Two folding blades turn on bolts in a hub on the motor of a spraying drone. This part covers the hub from above and supports the upper ends of the blade bolts. Datum: rotor axis, x toward the blades.

- It rests on the hub's central block, 36 mm long in x and 30 mm wide, with four M4 screws at (±10, ±9).
- M6 blade bolts at x = ±32, heads on top. Each clamps a steel bush, 9.95 mm outside and 6.2 mm inside, against the underside.
- A disc spring 20 mm across presses on the underside round each bush.
- Each blade pulls outward with 1.8 kN (65 g, centred 160 mm from the axis, 4,000 rpm). Half of it comes to this part.
- Blades swing 92° each way below it.
- Dust, rain and spray.
- Yearly need: 3,600.

Without an upper support each blade bolt would stand as a cantilever against 1.8 kN. With one above and one below, this part takes 0.9 kN at each end, and the two pulls balance through it. That is plain tension in a flat strip, so I laser-cut it from 3 mm 6061-T6, tumble it and anodise it. There is nothing to machine.

The outline is a slot shape, 30 mm wide, with its round ends centred on the bolts. That covers the 20 mm springs and leaves no corners in the airflow. A 44 x 4 mm slot runs along the middle.

The narrowest section is through a pair of M4 holes and the slot: 30 - 9 - 4 = 17 mm. It carries 900 / (17 x 3) = 18 MPa. At a blade bolt it is 13 MPa. Both are low enough for a load that returns with every flight.

The bolt holes are 6.2 mm, the same as the bush, so the bush's end face bears fully on the plate.

The model, in build123d:

```python
"""Clamp plate."""

from build123d import *

CLEAR = {3: 3.4, 4: 4.5, 5: 5.5, 6: 6.6}
PIVOT_R = 32
CLAMP_W = 30
CLAMP_PLATE_T = 3
CLAMP_SCREWS = [(x, y) for x in (-10, 10) for y in (-9, 9)]
BUSH_BORE = 6.2
PIVOTS = [(-PIVOT_R, 0), (PIVOT_R, 0)]

with BuildPart() as plate:
    with BuildSketch():
        SlotCenterToCenter(2 * PIVOT_R, CLAMP_W)
        SlotOverall(44, 4, mode=Mode.SUBTRACT)
        with Locations(CLAMP_SCREWS):
            Circle(CLEAR[4] / 2, mode=Mode.SUBTRACT)
        with Locations(PIVOTS):
            Circle(BUSH_BORE / 2, mode=Mode.SUBTRACT)
    extrude(amount=CLAMP_PLATE_T)

result = plate.part
```
